Please draw the fixed shaft for a crawler's front idler, for 400 a year. Sizes are from mid-length, both ways.

The idler's bushes lie from 16 to 46 mm and have a 30.01 mm bore once fitted. The shaft's ends rest in two sliding blocks with 28 mm bores, from 64 to 81 mm. Each block has a 6 mm upright hole right through it, 74 mm out. The frame's walls are at 82 mm, and the blocks slide along them.

Track pull reaches 53.3 kN and acts level. At half that pull, a kerb may also push the idler sideways with 14 kN, 164 mm in front of the shaft. The idler is filled with oil after the blocks are on, and none may creep out past them. The blocks have to go on by hand, so that their holes can be lined up.

Half the pull, 26.7 kN, acts at each bush, 41.5 mm from the middle of the block's seat. The moment of 1.11 kN m puts 424 MPa in the 29.92 mm journal with its 9 mm oil way. The kerb's push brings 14 kN × 164 / 145 mm = 15.8 kN to a block; with 13.3 kN from half the pull, the moment is 1.21 kN m and the stress 463 MPa. Quenched and tempered 42CrMo4, which yields at about 750 MPa in this size, is therefore needed. The shaft is turned from bar, hardened and ground.

Hand fitting rules out a press fit, so the seats are 27.97 mm. An O-ring in a 25.7 mm groove, 67.5 mm out, does the sealing instead. A 6 mm cross hole at 74 mm lines up with the block's for pins.

Oil enters from one end. The way is 12 mm wide down to the M10 × 1 plug at 60 mm, so two short pins from above and below can stop before it and leave the plug within reach. The 5 mm feed hole at mid-length is upright too, on the neutral axis of a level load.

At 161 mm long, the shaft is 1.5 mm off each wall when centred, and still 0.5 mm off when a sideways push brings a block against its wall.

CAD program (build123d, mm):

```python
"""Idler shaft, drawn along Z from mid-length; Y is upright in the machine."""

from math import radians, tan
from build123d import *

INNER = 82  # half the room between the side plates
BUSH_SEAT = 42
BUSH_BORE = 30
JOURNAL_D = 29.92
SEAL_H = 11
COLLAR_SEAT = BUSH_SEAT + 2 * SEAL_H
SHAFT_END_D = 28
IDLER_PLUG_Z = 60
PLUG_TAP = 12
OIL_END = -4
OIL_HOLE = 5
SLIDE_OUT = INNER - 1
PIN_D = 6
PIN_Z = 74
SLIP = 0.03
O_GROOVE = (25.7, 2.15)
O_RING_Z = 67.5


def section(*corners):
    """Half a section, to revolve about Z. A corner is (r, z), (r, z, "c", chamfer) or (r, z, "r", radius)."""
    with BuildSketch(Plane.XZ, mode=Mode.PRIVATE) as half:
        with BuildLine():
            Polyline(*[corner[:2] for corner in corners], close=True)
        make_face()
        for r, z, kind, size in (corner for corner in corners if len(corner) == 4):
            vertex = half.vertices().sort_by_distance((r, z, 0))[0]
            chamfer(vertex, size) if kind == "c" else fillet(vertex, size)
    return half.sketch


def mirrored(corners):
    """The same corners beyond z = 0, in the order that carries the outline on."""
    return [(r, -z, *edge) for r, z, *edge in reversed(corners)]


def ring(bore, outside, z0, z1):
    return section((bore / 2, z0), (outside / 2, z0), (outside / 2, z1), (bore / 2, z1))


def drilled(d, mouth, bottom):
    """Section of a hole on the axis, ending in the point of a 140 degree drill."""
    point = d / 2 * tan(radians(20)) * (1 if bottom > mouth else -1)
    return section((0, mouth), (d / 2, mouth), (d / 2, bottom), (0, bottom + point))


def wheel_shaft(end, fit):
    """The journal, with a seat at each end that is so much over its bore."""
    journal, seat = JOURNAL_D / 2, (SHAFT_END_D + fit) / 2
    half = [(journal, COLLAR_SEAT), (seat, COLLAR_SEAT), (seat, end, "c", 1), (0, end)]
    return [*half, *mirrored(half)]


IDLER_SHAFT = wheel_shaft(SLIDE_OUT - 0.5, -SLIP)
O_GROOVE_SPAN = (O_RING_Z - O_GROOVE[1] / 2, O_RING_Z + O_GROOVE[1] / 2)

with BuildPart() as shaft:
    revolve(section(*IDLER_SHAFT))
    revolve(drilled(12, INNER, IDLER_PLUG_Z + 2), mode=Mode.SUBTRACT)  # oil way, M10 x 1 for its plug
    revolve(ring(0, 10, IDLER_PLUG_Z - PLUG_TAP, INNER), mode=Mode.SUBTRACT)
    revolve(drilled(9, INNER, OIL_END), mode=Mode.SUBTRACT)
    Cylinder(OIL_HOLE / 2, BUSH_BORE + 2, rotation=(90, 0, 0), mode=Mode.SUBTRACT)
    with Locations((0, 0, -PIN_Z), (0, 0, PIN_Z)):
        Cylinder(PIN_D / 2, BUSH_BORE, rotation=(90, 0, 0), mode=Mode.SUBTRACT)
    for way in (-1, 1):  # O-ring 25 x 1.5
        revolve(ring(O_GROOVE[0], BUSH_BORE, *(way * z for z in O_GROOVE_SPAN)), mode=Mode.SUBTRACT)

result = shaft.part
```
